An optical encoder reads a disc on a motor shaft across a 1.6 mm gap. This part holds the circuit board at the right distance from the motor's bracket. Datum: the board's front face and the shaft axis.

- Bracket floor 7.9 mm ahead, in a recess 31.9 mm across and 0.6 mm deep.
- Board 31.6 mm across and 1 mm thick. Three M2 screws pass through board and spacer into the bracket, on a 13.4 mm radius at 90°, 210° and 330°.
- Board and bracket both have 1.3 mm locating holes on a 14.1 mm radius at 150° and 270°; those in the bracket are 1.4 mm deep.
- Inside: a spinning disc 21 mm across, and a fixed screw head 4 mm across at 12.5 mm radius, 0°, on the bracket's floor.
- Outside: a steel cup of 32.4 mm bore.
- Up to 100 °C; electrically insulating.
- 60,000 a year.

The height decides the optical gap, so the material must stay stiff and stable when hot: PBT with 30 % glass. Moulding forms wall, bosses and pins together.

It is a ring 31.8 mm across, 7.9 mm high and 1.15 mm thick at the board, with 0.6° of draft toward the bracket. Three 4.4 mm bosses grow inward from the wall round the screws, so tightening squeezes solid columns. They stay 0.7 mm clear of the disc, and the thin wall passes outside the fixed screw head.

Two 1.2 mm pins stand out 1 mm at both ends. The same pair thus aligns board and bracket with 0.1 mm of play in each hole.

The cup is only 0.3 mm away, so a gate mark on the round wall could touch it. A flat 0.3 mm deep behind the upper boss carries the gate and doubles that gap.

The model, in FreeCAD:

```python
"""Encoder spacer. It stands on z = 0, the board's face, and reaches forward into the bracket's recess."""

from math import cos, radians, sin, sqrt, tan

import FreeCAD as App
import Part
from FreeCAD import Vector

FLANGE_L = 6.8
FRAME_L = 27
BRACKET_L = 17.2
X_FRAME = -FLANGE_L
X_BRACKET = X_FRAME - FRAME_L
X_COVER = X_BRACKET - BRACKET_L
MOULD_DRAFT = 0.6
RECESS_D, RECESS_DEPTH = 31.9, 0.6
X_RECESS = X_COVER + RECESS_DEPTH
X_SHAFT_END = -54.2
M2_CLEAR = 2.2
HUB_FLOOR = 1
DISC_T = 0.6
X_DISC = X_SHAFT_END - HUB_FLOOR
CHIP_T = 0.9
OPTICAL_GAP = 1.6
X_ENCODER = X_DISC - DISC_T - OPTICAL_GAP - CHIP_T
ENCODER_SCREW_R = 13.4
ENCODER_SCREW_ANGLES, LOCATOR_ANGLES = (90, 210, 330), (150, 270)
SPACER_D, SPACER_T, SPACER_BOSS_D = RECESS_D - 0.1, 1.2, 4.4
GATE_FLAT_AT = SPACER_D / 2 - 0.3  # a flat behind the upper boss keeps the gate's vestige off the shield
LOCATOR_R = 14.1
LOCATOR_D = 1.2
LOCATOR_L = 1
COLUMN_D = 2.4


def polar(r, angle, z=0):
    return Vector(r * cos(radians(angle)), r * sin(radians(angle)), z)


def outer_wire(inset, z):
    """The outside of the wall, with the gate's flat."""
    r, y = SPACER_D / 2 - inset, GATE_FLAT_AT - inset
    x = sqrt(r**2 - y**2)
    right, left = Vector(x, y, z), Vector(-x, y, z)
    return Part.Wire([
        Part.Arc(right, Vector(0, -r, z), left).toShape(),
        Part.LineSegment(left, right).toShape(),
    ])


def inner_wire(inset, z):
    """The inside of the wall, which runs around the screw bosses and the locators' columns."""
    wall = wall_r + 0.05 + inset
    bosses = []
    for r, d, angles in ((ENCODER_SCREW_R, SPACER_BOSS_D, ENCODER_SCREW_ANGLES), (LOCATOR_R, COLUMN_D, LOCATOR_ANGLES)):
        for angle in angles:
            bosses.append((angle, r, d / 2 - inset))
    bosses.sort()

    outlines = []
    for angle, r, boss_r in bosses:
        reach = sqrt(wall**2 - boss_r**2)
        turn = App.Rotation(Vector(0, 0, 1), angle)
        points = ((reach, -boss_r), (r, -boss_r), (r - boss_r, 0), (r, boss_r), (reach, boss_r))
        outlines.append([turn.multVec(Vector(x, y, z)) for x, y in points])

    edges = []
    for i, (a, b, c, d, e) in enumerate(outlines):
        following = (i + 1) % len(bosses)
        gap = (bosses[following][0] - bosses[i][0]) % 360
        edges += [
            Part.LineSegment(a, b).toShape(),
            Part.Arc(b, c, d).toShape(),
            Part.LineSegment(d, e).toShape(),
            Part.Arc(e, polar(wall, bosses[i][0] + gap / 2, z), outlines[following][0]).toShape(),
        ]
    return Part.Wire(edges)


height, wall_r = X_RECESS - X_ENCODER, SPACER_D / 2 - SPACER_T
draft = height * tan(radians(MOULD_DRAFT))

outside = Part.makeLoft([outer_wire(0, 0), outer_wire(draft, height)], True, True)
inside = Part.makeLoft([inner_wire(0, 0), inner_wire(draft, height)], True, True)
screw_holes = [
    Part.makeCone(M2_CLEAR / 2, M2_CLEAR / 2 + draft, height, polar(ENCODER_SCREW_R, a))
    for a in ENCODER_SCREW_ANGLES
]
locators = [
    Part.makeCylinder(LOCATOR_D / 2, height + 2 * LOCATOR_L, polar(LOCATOR_R, a, -LOCATOR_L))
    for a in LOCATOR_ANGLES
]
spacer = outside.cut([inside] + screw_holes).fuse(locators)

result = spacer
Part.show(result)
```
